Please design a leaf for the outside hinges of a cabinet door. Each hinge joins two leaves, one on the cabinet's side and one on the door's, and the same piece should do for both. With two hinges a cabinet, that makes 8,000 a year.

Datum: the pin's axis, at the hinge's mid-height. The pin is 5.8 across and holds 60 of length between head and clip. A PTFE washer, 1.6 thick and 12 across, sits at mid-height between the leaves. The axis is 6 outside the side faces, which are flush with each other when the door is shut. M5 button screws, heads 9.5 across, go in 20 from the axis, 20 above and 20 below mid-height. On the door a handle begins 52 from the axis.

The door swings through 180°. Someone leaning on it puts up to 500 N across the pin and up to 230 N down on one hinge. The leaf is in sight and is wiped with ethanol.

If each leaf's eye fills one half of the pin, two identical leaves fit together with one turned upside down. The eye runs from 0.8 mm to 30 mm off mid-height, which leaves exactly the washer's 1.6 mm between the two.

The leaf is 3 mm stainless 304, laser cut and curled, so eye and plate are one piece with no weld. The curl has a 6 mm bore, 0.2 mm over the pin. Its 3 mm radius plus 3 mm of metal puts the plate flat on the side faces, 6 mm from the axis. The eye is 12 mm across, the same as the washer it bears on.

The plate is 60 high and ends 29.5 mm from the axis, well short of the handle. The worst bending comes with the door folded right back: 500 × 20 = 10,000 N mm at the screw line, where two 5.5 mm holes leave 49 mm of width. That gives 136 MPa, against a yield of about 210.

CAD program (build123d, mm):

```python
"""Hinge leaf."""

from build123d import *

HINGE_H = 60
HINGE_PITCH = 40
HINGE_REACH = 20
EYE_R = 3
THRUST = 1.6
LEAF_T = 3
WAYS = {"+X": (1, 0, 0), "-X": (-1, 0, 0), "+Y": (0, 1, 0), "-Y": (0, -1, 0), "+Z": (0, 0, 1), "-Z": (0, 0, -1)}
ACROSS = {"+X": "+Y", "-X": "-Y", "+Y": "-X", "-Y": "+X", "+Z": "+X", "-Z": "+X"}
ON, UNDER = (Align.CENTER, Align.CENTER, Align.MIN), (Align.CENTER, Align.CENTER, Align.MAX)
CUT = Mode.SUBTRACT


def spot(way, level, place=(0, 0)):
    """A place on a face that looks that way; level is the face's own coordinate, place the other two."""
    origin = list(place)
    origin.insert("XYZ".index(way[1]), level)
    return Location(Plane(tuple(origin), WAYS[ACROSS[way]], WAYS[way]))


def spots(way, level, places):
    return [spot(way, level, place) for place in places]


def holes(where, d, depth=3):
    with Locations(*where):
        Cylinder(d / 2, depth, align=UNDER, mode=CUT)


def plate(w, h, t, r, places=(), d=4.5):
    with BuildPart() as part:
        with BuildSketch():
            RectangleRounded(w, h, r)
        extrude(amount=t)
        if places:
            holes(spots("+Z", t, places), d, t)
    return part.part


def knuckle(low, high, t):
    """A curl round the y axis, and the tab that leads to it."""
    with BuildPart() as curl:
        with Locations((5, (low + high) / 2, -EYE_R - t)):
            Box(10, high - low, t, align=ON)
        revolve(curl.faces().sort_by(Axis.X)[0], Axis.Y, 295)
    return curl.part


with BuildPart() as leaf:
    add(Pos(HINGE_REACH - 2, 0, -EYE_R - LEAF_T) * plate(23, HINGE_H, LEAF_T, 2, [(2, s * HINGE_PITCH / 2) for s in (-1, 1)], 5.5))
    add(knuckle(THRUST / 2, HINGE_H / 2, LEAF_T))

result = leaf.part
```
